This cover closes the front of a mower's engine bay against rain, snow and branches.

- It lies between two roof rails that rise rearward at 14°. Their inner faces are 536.5 mm apart. Datum: the rails' top line at its front end.
- Each rail has three M6 threaded inserts in its inner face, 60, 160 and 262 mm up the slope and 15.9 mm below the top line. Their flanges stand 1.5 mm proud.
- A roof plate begins 308 mm up the slope.
- The engine's fan and pull starter need an open circle of 180 mm radius, centred 375 mm up the slope.
- An upright grille plate closes the front end and is joined to the cover.
- Hot air must be able to leave. Height above the rails: 70 mm at most.
- 500 a year. The maker can't draw sheet.

Without drawing, the shape has to come from straight folds. One sheet of 1.9 mm DC01 is cut by laser and folded four times: two upright skirts, two sloping shoulders and a flat top 55 mm above the rails. The folds stiffen the 530 mm width without ribs. The skirts are folded first, while the brake can still reach them.

The skirts run 28 mm down inside the rails, so the screws enter from inside and no heads show. Each skirt passes its rail with 3.1 mm. The insert's flange takes 1.5 mm of that and a washer the rest, and thinner or thicker washers suit a welded frame that is off size. The six holes are 7.4 mm for M6, for the same reason.

The hood is 305 mm long. An arc of 186 mm radius cuts its rear edge back round the fan and starter. A chevron opening and two small slots in the top vent the bay. The grille plate is welded in before powder coating.

CAD program (FreeCAD, mm):

```python
"""Hood. x runs up the roof's slope from the nose."""

import FreeCAD as App
import Part
from FreeCAD import Vector
from math import atan2, cos, degrees, pi, radians, sin, tan

SIDES = (-1, 1)  # left, right
SHEET_T = 1.9
TUBE = 31.75
CLEAR = {3: 3.4, 4: 4.5, 6: 6.6, 8: 9, 10: 11, 12: 13}  # clearance holes
WASHER = {6: (6.4, 12, 1.6), 8: (8.4, 16, 1.6), 10: (10.5, 20, 2), 12: (13, 24, 2.5)}  # bore, outside, thickness
HALF = 300  # outer face of the frame
INNER = HALF - TUBE
HOOD_L, HOOD_H, HOOD_HALF, HOOD_SKIRT = 305, 55, 183, 28
HOOD_CUT_X, HOOD_CUT_R, HOOD_SCREWS = 375, 186, (60, 160, 262)
RIVET_NUT_FLANGE = (13, 1.5)
HOOD_Y = INNER - RIVET_NUT_FLANGE[1] - WASHER[6][2]  # each skirt passes its rail by 3.1; washers to suit fill the gap


def polar(r, angle, about=(0, 0)):
    return about[0] + r * cos(radians(angle)), about[1] + r * sin(radians(angle))


def outline(*corners):
    """A face through corners (x, y), or (x, y, radius) where they are rounded."""
    points = [Vector(c[0], c[1], 0) for c in corners]
    bends = []  # start, middle and end of each corner
    for i, (c, p) in enumerate(zip(corners, points)):
        if len(c) > 2:
            r = c[2]
            a = (points[i - 1] - p).normalize()
            b = (points[(i + 1) % len(points)] - p).normalize()
            half = a.getAngle(b) / 2
            middle = p + (a + b).normalize() * (r / sin(half) - r)
            bends.append((p + a * (r / tan(half)), middle, p + b * (r / tan(half))))
        else:
            bends.append((p, p, p))
    edges = []
    for i, (start, middle, end) in enumerate(bends):
        edges.append(Part.LineSegment(bends[i - 1][2], start).toShape())
        if len(corners[i]) > 2:
            edges.append(Part.Arc(start, middle, end).toShape())
    return Part.Face(Part.Wire(edges))


def beside(points, t):
    """The line that runs t to the left of the points."""
    ways = [atan2(b[1] - a[1], b[0] - a[0]) for a, b in zip(points, points[1:])]
    turns = [(b - a + pi) % (2 * pi) - pi for a, b in zip(ways[:1] + ways, ways + ways[-1:])]
    return [polar(t / cos(turn / 2), degrees(way + turn / 2) + 90, p) for p, way, turn in zip(points, ways[:1] + ways, turns)], turns


def bent(points, t, r=None):
    """Section of a folded sheet. The points are the sharp corners of one face; the metal lies to their left."""
    r, (other, turns) = r or t, beside(points, t)
    face = [(*p, r + t * (turn > 0)) if turn else p for p, turn in zip(points, turns)]
    back = [(*p, r + t * (turn < 0)) if turn else p for p, turn in zip(other, turns)]
    return outline(*face, *back[::-1])


HOOD_SECTION = [(HOOD_Y, -HOOD_SKIRT), (HOOD_Y, 1), (HOOD_HALF, HOOD_H), (-HOOD_HALF, HOOD_H), (-HOOD_Y, 1), (-HOOD_Y, -HOOD_SKIRT)]

section = bent(HOOD_SECTION, SHEET_T)
section.Placement = App.Placement(Vector(0, 0, 0), App.Rotation(Vector(1, 1, 1), 120))  # x to y, y to z
hood = section.extrude(Vector(HOOD_L, 0, 0))

up = Vector(0, 0, 2 * HOOD_H)
cuts = [Part.makeCylinder(HOOD_CUT_R, 2 * HOOD_H, Vector(HOOD_CUT_X, 0, 0))]
cuts.append(outline((82, 0), (103, -39), (110, -26), (96, 0), (110, 26), (103, 39)).extrude(up))  # chevron vent
for side in SIDES:
    cuts.append(outline((102, 3 * side), (107, 12 * side), (122, 12 * side), (117, 3 * side)).extrude(up))
for u in HOOD_SCREWS:  # through both skirts
    cuts.append(Part.makeCylinder(CLEAR[6] / 2 + 0.4, 2 * HOOD_Y + 2, Vector(u, -HOOD_Y - 1, -TUBE / 2), Vector(0, 1, 0)))
for tool in cuts:
    hood = hood.cut(tool)

result = hood
Part.show(result)
```
